Between a milling head's hand-feed screw and its sliding quill we need a link that carries 1,500 N along the screw through 80 mm of travel and stops the quill from turning. Measured from the screw's axis toward the quill, a 40 mm wide guide slot in the housing begins at 32 mm, and the quill has a round-ended pocket, 76 mm high and 40 mm wide, with its floor at 67 mm and two M8 threads 56 mm apart. Around the screw the room is 62 mm wide and ends 40 mm in front of the axis; the link holds a 30 mm bronze nut, whose flange and circlip sit 36 mm apart, and an M12 stop rod 22 mm in front of the axis and 19 mm to one side. The space is closed and greased, and 60 links are needed a year.

One piece does both jobs. Its foot, 39.96 mm wide, fits the quill's pocket and also runs in the housing's slot, so it keys the quill with 0.04 mm of play. The pocket takes the feed force, and two sunk M8 screws hold the foot down against tilting.

The nut pulls 67 mm away from the foot's seat, so stiffness matters. The arm is 36 mm high, to match the nut, and its neck is 36 mm wide, which clears the slot by 2 mm a side. Bending there is 1,500 N × 40 mm / 7,776 mm³ = 8 N/mm².

The head widens to 58 mm to take in the stop rod's thread beside the nut, and still clears the room by 2 mm a side. An M6 thread from the front takes a set screw that keeps the nut from turning.

The lug is milled from a block of continuously cast ductile iron, which needs no pattern at 60 a year.

The part in CadQuery (millimetres):

```python
"""Quill lug. Its foot is let into the quill and runs in the housing's slot. The origin lies on the feed screw's axis."""

import cadquery as cq

PLAY = 0.04  # running and sliding fits, off the shaft; ground guides and pilots have half of it
CLEARANCE = {4: 4.5, 6: 6.6, 8: 9, 12: 13, 16: 16.5}
COUNTERBORE = {4: 8, 6: 11, 8: 14, 12: 20}
SPUR_MODULE, SPUR_TEETH = 3, 72
SHAFT_X = -80
SPINDLE_X = SHAFT_X + SPUR_MODULE * SPUR_TEETH
FEED_X = 288
LUG_W = 40
LUG_L = 76
LUG_ARM_H = 36
LUG_FOOT_T = 22
LUG_HEAD_W = 58
LUG_HEAD_X = 32
LUG_SEAT_R, LUG_SCREW_PITCH, LUG_SINK = 85, 56, 14
LUG_SEAT_X = SPINDLE_X + LUG_SEAT_R - FEED_X  # from the feed screw
FEED_NUT_D = 30
ROD_X, ROD_Y = 22, 19  # from the feed screw
ROD_D = 12


def mirrored(half):
    return [*half, *[(u, -v) for u, v in reversed(half)]]


def lug_foot(x):
    return (
        cq.Workplane("YZ", origin=(x, 0, 0))
        .slot2D(LUG_L - PLAY, LUG_W - PLAY, 90)
        .extrude(LUG_FOOT_T)
    )


def lug_arm(z):
    """Its neck clears the housing's slot."""
    root, neck = LUG_SEAT_X + LUG_FOOT_T, LUG_W / 2 - 2
    half = [
        (root, (LUG_W - PLAY) / 2),
        (root + 5, neck),
        (4 - LUG_HEAD_X, neck),
        (14 - LUG_HEAD_X, LUG_HEAD_W / 2),
        (LUG_HEAD_X, LUG_HEAD_W / 2),
    ]
    return (
        cq.Workplane("XY", origin=(0, 0, z))
        .polyline(mirrored(half))
        .close()
        .extrude(LUG_ARM_H)
        .edges("|Z and (not <X)")
        .fillet(8)
    )


lug = lug_foot(LUG_SEAT_X).union(lug_arm(-LUG_ARM_H / 2))
lug = (
    lug.copyWorkplane(cq.Workplane("XY", origin=(0, 0, LUG_ARM_H / 2)))
    .pushPoints([(0, 0)])
    .hole(FEED_NUT_D)
    .pushPoints([(ROD_X, ROD_Y)])
    .hole(ROD_D)
)
lug = (
    lug.copyWorkplane(cq.Workplane("YZ", origin=(LUG_HEAD_X, 0, 0)))
    .pushPoints([(0, 0)])
    .hole(6, LUG_HEAD_X)
)
lug = (
    lug.copyWorkplane(cq.Workplane("YZ", origin=(LUG_SEAT_X + LUG_FOOT_T, 0, 0)))
    .pushPoints([(0, side * LUG_SCREW_PITCH / 2) for side in (-1, 1)])
    .cboreHole(CLEARANCE[8], COUNTERBORE[8], LUG_SINK, LUG_FOOT_T)
)

result = lug
```
